Behind a wax oven at about 65 °C, an opening 228 mm wide and 84 high gives a spanner access to three hose couplings. Once the hoses are coupled and tried for leaks, it must be closed round them without undoing any. The hoses are 22 thick, lie on the opening's horizontal centre line and stand at 0 and ±82 from its middle. The wall is flat sheet with at least 17 free all round the opening. The cover carries only a light foam pad. Two identical pieces close one opening, so 400 a year are wanted.

Closing round coupled hoses means a joint through their centres, so each piece is one half, and the same half turned by 180° does the other side. I laser cut it from 1.5 mm 5052, which needs neither bending nor paint. It is 256 wide and reaches 52 from the centre line, so it laps the wall by 14 mm at the sides and 10 above. Three half-round cut-outs of 26 mm diameter leave 2 mm round each hose, since the hoses never sit quite true. The joint edge is set back by 0.25 mm, so two halves cannot jam against each other. One 4.5 mm hole at each end, 121 from the middle, lies in the side lap and takes an M4 stud.

The part in FreeCAD (millimetres):

```python
"""Oven hatch. The upper half, about the middle hose."""

import FreeCAD as App
import Part
from FreeCAD import Vector

SIDES = (-1, 1)

M4_CLEAR = 4.5
SHEET = 1.5
OVEN_X = -151
TANKS = [OVEN_X + 82 * k for k in (-1, 0, 1)]
HOSE_ROOM = 26
HATCH = (256, 52)
HATCH_STUD_X = 121


def circles(spots, d):
    return [Part.makeCylinder(d / 2, SHEET + 2, Vector(x, y, -1)) for x, y in spots]


HATCH_HOSES = [(x - OVEN_X, 0) for x in TANKS]

w, h = HATCH
half = Part.makeBox(w, h - 0.25, SHEET, Vector(-w / 2, 0.25, 0))
corners = [
    e for e in half.Edges
    if abs(e.CenterOfMass.x) > w / 2 - 0.01 and e.CenterOfMass.y > h - 0.01
]
half = half.makeFillet(3, corners)
half = half.cut(circles(HATCH_HOSES, HOSE_ROOM))
half = half.cut(circles([(side * HATCH_STUD_X, h / 2) for side in SIDES], M4_CLEAR))

result = half
Part.show(result)
```
